- Shields the top of a 40 °C aluminium bench from fan air, so that its heaters can hold it steady in a room of 18 to 26 °C.
- Datum: bench top at the pod's middle. The bench covers x = ±252, y = −28 to 68 mm.
- Keep clear of:
  - camera seats, outward from x = ±197
  - projector, x = ±50, y = −8 to 58
  - heat sink and duct beside it, out to x = 96; behind y = −11 the duct widens to x = 112 at the rear edge
  - hanger feet, x = 159.5 to 171.5 on both sides, from y = 50 forward
  - a third hanger foot behind the projector, x = ±16, y = −26.5 to −14.5
  - cable clips 12 mm wide at x = −70 and 128, from y = 49 forward
- Foil heaters lie underneath, with leads at (±158, 41) and (±150, 10).
- A driver passes at x = −173 and −73, y = −27 and 43, and at x = 113 and 173, y = −2 and 44.
- 200 a year.

Moving air takes perhaps 25 W/m²K from bare metal. Four millimetres of closed-cell foam at 0.035 W/mK brings this down to about 6.5 W/m²K, a quarter. Closed cells also keep the air from blowing through.

The blanket is one flat piece, 388 mm long, cut from self-adhesive sheet. It needs no tool and no fasteners. A notch open to the rear goes round projector, heat sink, duct and the third hanger foot. A strip along the front joins the two halves, so they go on together and in the right place.

Cut-outs stand 1 mm or more off their neighbours, enough for placing by hand. The notches for the other two hanger feet and the clips are open to the front.

Twelve 6 mm holes pass the heaters' leads and the driver. Two of them meet the rear edge and become open notches.

CAD program (CadQuery, mm):

```python
"""Bench blanket. Cut out round projector, heat sink and duct, the pillars' feet and the cable clips; pierced for a driver and for the heaters' leads."""

import cadquery as cq


def four(x, y):
    return [(x, y), (-x, y), (-x, -y), (x, -y)]


def pairs(*spots):
    return [(side * x, y) for x, y in spots for side in SIDES]


SIDES = (1, -1)
BENCH_Y = (-28, 68)
LEAF_HOLE = 6.5
LEAVES = {"Bench pillar": (18, 9, [(side * 165, 59, side * 90) for side in SIDES]), "Bench stay": (32, 22, [(0, -20, 0)])}
ENGINE_HALF = 50
ENGINE_Y = (-8, 58)
FOAM_T = 4
FOAM_GAP = 1
BLANKET_HALF = 194
BLANKET_FRONT = 71
BLANKET_DUCT = (97, 122)
HEATER_TABS = ((158, 41), (150, 10))
CLIP_X, CLIP_Y, CLIP_W, CLIP_FOOT = (-70, 128), 58, 12, 9
BOARD_EDGE = 5
BOARDS = {
    "Power board": ((-123, 8), (110, 80), {"J4": (-145, -25), "J5": (-129, -25), "J2": (-114, -25), "J1": (-92, -25),
                                          "J6": (-156, 41), "J9": (-141, 41), "J7": (-126, 41), "J8": (-112, 41), "J3": (-95, 41)}),
    "Pattern controller": ((143, 21), (70, 56), {"J2": (131, 42), "J1": (154, 42), "J3": (128, 0), "J5": (143, 0), "J4": (158, 0)}),
    "LED driver": ((184, -64), (56, 38), {"J1": (173, -51), "J3": (184, -51), "J2": (195, -51)}),
}


def corner_holes(size):
    return four(size[0] / 2 - BOARD_EDGE, size[1] / 2 - BOARD_EDGE)


def board_screws():
    return [(x + u, y + v) for (x, y), size, _ in BOARDS.values() for u, v in corner_holes(size)]


def span(x0, x1, y0, y1):
    return [(x0, y0), (x1, y0), (x1, y1), (x0, y1)]


DRIVER_HOLES = board_screws()[:8]  # the boards over the bench are changed without moving the optics

rear, left, (right, flare) = BENCH_Y[0], -ENGINE_HALF - FOAM_GAP, BLANKET_DUCT
back, front = ENGINE_Y[0] - FOAM_GAP, ENGINE_Y[1] + FOAM_GAP
wide, _, pillars = LEAVES["Bench pillar"]

blanket = (
    cq.Workplane("XY")
    .polyline([(-BLANKET_HALF, rear), (left, rear), (left, front), (right, front), (right, back), (flare, rear), *span(-BLANKET_HALF, BLANKET_HALF, rear, BLANKET_FRONT)[1:]])
    .close()
    .extrude(FOAM_T)
)
for x, y, across in [(x, y - wide / 2, 2 * LEAF_HOLE) for x, y, _ in pillars] + [(x, CLIP_Y - CLIP_FOOT, CLIP_W) for x in CLIP_X]:
    notch = cq.Workplane("XY", origin=(x, y - FOAM_GAP, 0)).box(across + 2 * FOAM_GAP, BLANKET_FRONT, FOAM_T, centered=(True, False, False))
    blanket = blanket.cut(notch)

holes = cq.Workplane("XY").pushPoints(DRIVER_HOLES + pairs(*HEATER_TABS)).circle(6 / 2).extrude(FOAM_T)
result = blanket.cut(holes)
```
